Design the flat arm that carries one motor of a small quadcopter, 800 a year, changed by pupils with hand tools. Along its centre line, measured from the craft's centre, it bolts to a plate with two M3 screws at 48.7 mm, 8.4 mm to each side; it rests on a 2 mm upright rib whose tab rises through it from 56.2 to 66.2 mm, and whose hook rises through it from 141.3 to 152.8 mm and reaches outward over it to 162.5 mm, 2.2 mm above its underside; and a guard is screwed under it with M3 at 169 mm. The motor, 28 mm across, sits at 117 mm on M3 screws in a diagonal cross of 16 and 19 mm, its 3 mm shaft end standing 0.8 mm below its face, and pulls up with 9 N.

The hook leaves 2.2 mm, so the arm is a 2 mm sheet. Held at the root screws and under the hook, it sees 9 × 68.3 × 35.8 / 104.1 = 211 N mm at the motor. Across the 20 mm left beside the centre bore that is 16 MPa, so phenolic laminate is strong enough, and light. It bows by up to about 2 mm, which I accept.

The pad is 29 mm wide, just over the motor's base. Four diagonal slots take screws on either pitch of the cross, and a 9 mm bore clears the shaft. The shank narrows to 17.2 mm and the tip to 14 mm; the root widens to reach its two screws.

The slots for tab and hook have 0.2 mm of play at each end, and reliefs in their corners because a router leaves them round. The arm goes over the hook at a slant and swings down onto the tab, so only the root needs screws to the frame.

The part in CadQuery (millimetres):

```python
"""Arm. The motor's axis is the origin; the tip points to +x."""

import math
import cadquery as cq

SHEET = 2                       # the arm, and the rib in its slots
PLAY = 0.2                      # at each end of the slots, and in their width
SLOT = SHEET + PLAY             # takes one sheet on edge
CUTTER = 1.5                    # the router's cutter
RELIEF = CUTTER / 2 + 0.05      # radius of the dog bones
M3_HOLE = 3.2
ROOT_R, ROOT_Y, ROOT_EDGE = 48.7, 8.4, 3.7
TAB = (56.2, 66.2)                          # the rib's tab, through centre plate and arm
HOOK = (141.3, 152.8)
MOTOR_R = 117
TIP_R = 169
SHANK_W, TIP_W, PAD_D, PAD_BORE, PAD_BLEND = 17.2, 14, 29, 9, 17
MOTOR_CROSS = (16, 19)                      # standard M3 pattern of motors with 22 and 23 mm stators


def polar(r, angle):
    return r * math.cos(math.radians(angle)), r * math.sin(math.radians(angle))


def round_off(body, corners, r):
    """Rounds the body's upright edges at the corners, each given as (x, y), on both sides of the x axis."""
    def at_corner(edge):
        c = edge.Center()
        return any(math.dist((c.x, abs(c.y)), corner) < 0.01 for corner in corners)

    return body.edges("|Z").filter(at_corner).fillet(r)


def dog_bones(body, near, far):
    """Clears the square inside corners of the slot from near to far."""
    for s in (1, -1):
        y = s * (SLOT / 2 - 0.55)
        body = body.pushPoints([(near + 0.55, y), (far - 0.55, y)]).circle(RELIEF).cutBlind(SHEET)
    return body


root, waist, tip = ROOT_R - MOTOR_R, TAB[1] - MOTOR_R, TIP_R - MOTOR_R
inner, outer = polar(PAD_D / 2, 120), polar(PAD_D / 2, 56)
heel = (root - ROOT_EDGE, ROOT_Y + ROOT_EDGE + 1)

arm = (
    cq.Workplane("XY")
    .moveTo(heel[0], 0)
    .lineTo(*heel)
    .lineTo(waist, SHANK_W / 2)
    .lineTo(-PAD_BLEND, SHANK_W / 2)
    .lineTo(*inner)
    .threePointArc((0, PAD_D / 2), outer)
    .lineTo(PAD_BLEND - 1, TIP_W / 2)
    .lineTo(tip, TIP_W / 2)
    .threePointArc((tip + polar(TIP_W / 2, 45)[0], polar(TIP_W / 2, 45)[1]), (tip + TIP_W / 2, 0))
    .mirrorX()
    .extrude(SHEET)
)
arm = round_off(arm, [heel, (waist, SHANK_W / 2), (-PAD_BLEND, SHANK_W / 2), (PAD_BLEND - 1, TIP_W / 2)], 3.5)

for near, far in (TAB, HOOK):
    near, far = near - PLAY - MOTOR_R, far + PLAY - MOTOR_R
    arm = arm.pushPoints([((near + far) / 2, 0)]).rect(far - near, SLOT).cutBlind(SHEET)
    arm = dog_bones(arm, near, far)

arm = (
    arm
    .polarArray(sum(MOTOR_CROSS) / 4, 45, 360, 4)
    .slot2D((MOTOR_CROSS[1] - MOTOR_CROSS[0]) / 2 + M3_HOLE, M3_HOLE)
    .cutBlind(SHEET)
    .pushPoints([(0, 0)])
    .circle(PAD_BORE / 2)
    .cutBlind(SHEET)
    .pushPoints([(root, ROOT_Y), (root, -ROOT_Y), (tip, 0)])
    .circle(M3_HOLE / 2)
    .cutBlind(SHEET)
)

result = arm
```
